The water tank of a robot mop is pulled off its pump every time the owner empties it, and this part seals the opening in both states. Depths count inward from the tank's front face. The hole is 6.4 mm across in a 2 mm polycarbonate wall. A chamfered 3 mm spigot on the pump enters to a depth of 4.4 mm. Behind the wall a flat acetal disc, 5.6 mm across, is pushed forward with about 0.8 N and has to close against this part at 3.2 mm. In front there is 6.7 mm of room before the pump's body. It sits in water with floor cleaner, with perhaps one coupling a day. Volume is 100,000 a year.

Two seals are needed, one round the spigot and one against the disc, and a single soft body can be both. I press it from silicone, which stays supple in water and grips the wall without glue.

Its waist is 6.9 mm in the 6.4 mm hole, so it is squeezed all round. A 9 mm flange outside stops the spigot from pushing it in, and a 7.5 mm barb behind the wall stops it from being dragged out when the tank leaves.

The bore is 2.6 mm and stretches over the 3 mm spigot. Its mouth flares to 3.8 mm to catch a tank that comes in slightly off line.

The inner end is a flat lip, from 3.6 to 4.8 mm across, at the disc's closing depth. Spread over that narrow ring, 0.8 N gives about 0.1 MPa, far more than the water's own pressure in a shallow tank.

CAD program (CadQuery, mm):

```python
"""Water valve. The valve's rubber body: its bore seals on the pump's spigot, and its inner lip is the poppet's seat.
z runs into the tank from 0.05 mm inside its front face, so a depth from that face is z + 0.05."""

import cadquery as cq

VALVE_SEAT = 3.2

seat = VALVE_SEAT - 0.05

# (r, z) points, turned about the upright axis
result = (
    cq.Workplane("YZ")
    .polyline([(1.9, -1.2), (4.5, -1.2), (4.5, 0), (3.45, 0), (3.45, 2.1), (3.75, 2.4), (2.4, seat), (1.8, seat), (1.3, 1.6), (1.3, -0.2)])
    .close()
    .revolve(360, (0, 0, 0), (0, 1, 0))
)
```
